Inside a pedalling trainer's housing, a gap between the base beam and the plastic cover would let fingers reach the belts from below. This piece shuts it on one side of the beam, and 600 are needed a year. Take distances forward from the rear foot tube's axis and outward from the beam's flat steel side. The cover's inner face runs 13 out, from its front end at 542 forward back to 66 forward; then it flares, to 18 out at 56, 27 out at 44 and 38 out at 37. Its front corner is rounded: it is 8 out at 540, and 13 out only from 533 back. The foot tube's surface lies 29 forward at this height. The cover is pulled off for service and must not rub. No slit may admit a 12 mm finger; the only load is a finger's push.

A flat strip welded by its long edge to the beam does the job, so I laser-cut it from 2 mm DC01; no bend is needed. It runs from 32 to 538 forward of the foot's axis, which leaves 3 to the foot tube and about 4 to the cover's front.

Along the straight stretch it is 9 wide against a gap of 13. The 4 mm slit keeps a finger out and leaves room for a formed cover that varies. At the rear the edge follows the flare, through two 40 mm curves, out to a width of 32. A straight strip would leave an opening there of more than 20. The slit is 3 to 5 all along the flare, and still keeps a finger out. An edge about 2 fuller here would leave 1.5 where the flare begins and about 2 along it, so a cover that varies by that much would rub. The front corner is cut back to follow the cover's rounded end. The piece is coated together with the frame, so its weld is covered too.

The model, in FreeCAD:

```python
"""Side guard. X runs to the rear, from a point 333 forward of the rear foot's axis; Y runs outward from the beam's side."""

import math

import FreeCAD as App
import Part
from FreeCAD import Vector

GUARD_T = 2
SIDE_GUARD = [(-205, 0), (301, 0), (301, 32, 2), (297, 32, 2), (288, 18, 40), (268, 9, 40), (-200, 9, 4), (-205, 5, 2)]  # X, and the width beside the beam


def outline(corners):
    """A face through corners (u, v), or (u, v, radius) where they are rounded."""
    points = [Vector(c[0], c[1], 0) for c in corners]
    bends = []  # each corner's start, middle and end
    for i, c in enumerate(corners):
        p = points[i]
        if len(c) > 2:
            r = c[2]
            back = (points[i - 1] - p).normalize()
            ahead = (points[(i + 1) % len(points)] - p).normalize()
            half = back.getAngle(ahead) / 2
            tangent = r / math.tan(half)
            middle = p + (back + ahead).normalize() * (r / math.sin(half) - r)
            bends.append((p + back * tangent, middle, p + ahead * tangent))
        else:
            bends.append((p, p, p))

    edges = []
    for i, (start, middle, end) in enumerate(bends):
        edges.append(Part.LineSegment(bends[i - 1][2], start).toShape())
        if len(corners[i]) > 2:
            edges.append(Part.Arc(start, middle, end).toShape())
    return Part.Face(Part.Wire(edges))


guard = outline(SIDE_GUARD).extrude(Vector(0, 0, GUARD_T))

result = guard
Part.show(result)
```
